- Purpose: give one vertical guide rail of a palletizer's lift a straight, solid bed on the column.
- The rail is 23 mm wide and 3,360 long. M6 screws hold it every 60 mm and project 12 mm below its underside.
- Behind lies the column's guide wall, 5 mm of stainless 304, welded into the column beforehand. The wall ends 16 mm outside the rail's centreline.
- A second rail runs parallel, 244 mm away. Both beds must lie in one plane to 0.02 mm.
- Each guide block pulls up to 2.6 kN off the wall and pushes up to 3.5 kN sideways.
- The shop's mill travels 640 mm; it also has a long-bed grinder.
- Damp wiping, no paint. 40 a year.

The wall alone would give an M6 screw 5 mm of thread, and welding leaves it wavy. A separate bar solves both. It is bright 304 flat bar, 30 wide, so the 23 mm rail lies fully on it and the bar stays 1 mm inside the wall's edge.

The bar starts 15 thick. It is stitched to the wall, then 0.5 mm comes off both bars in one holding on the grinder, since the mill is far too short. That puts them in one plane and leaves 14.5 mm, enough for the screws' 12 mm.

The 56 M6 holes are drilled and tapped after grinding, from the rail itself, so their pitch cannot drift from it over 3,360 mm.

The model, in CadQuery:

```python
"""Z seat."""

import cadquery as cq

guide25_pitch = 60
guide25_screw = 6
seat_stock = 0.5  # taken off on the long-bed grinder, since the mill travels 640 only
z_seat_w = 30
z_seat_t = 15 - seat_stock
z_rail_l = 3360


def row(length, pitch):
    """Places at that pitch, evenly about the middle of the length."""
    count = round(length / pitch)
    return [pitch * (k - (count - 1) / 2) for k in range(count)]


def make_z_seat():
    return (
        cq.Workplane("XY")
        .rect(z_seat_w, z_rail_l)
        .pushPoints([(0, y) for y in row(z_rail_l, guide25_pitch)])
        .circle(guide25_screw / 2)
        .extrude(z_seat_t)
    )


result = make_z_seat()
```
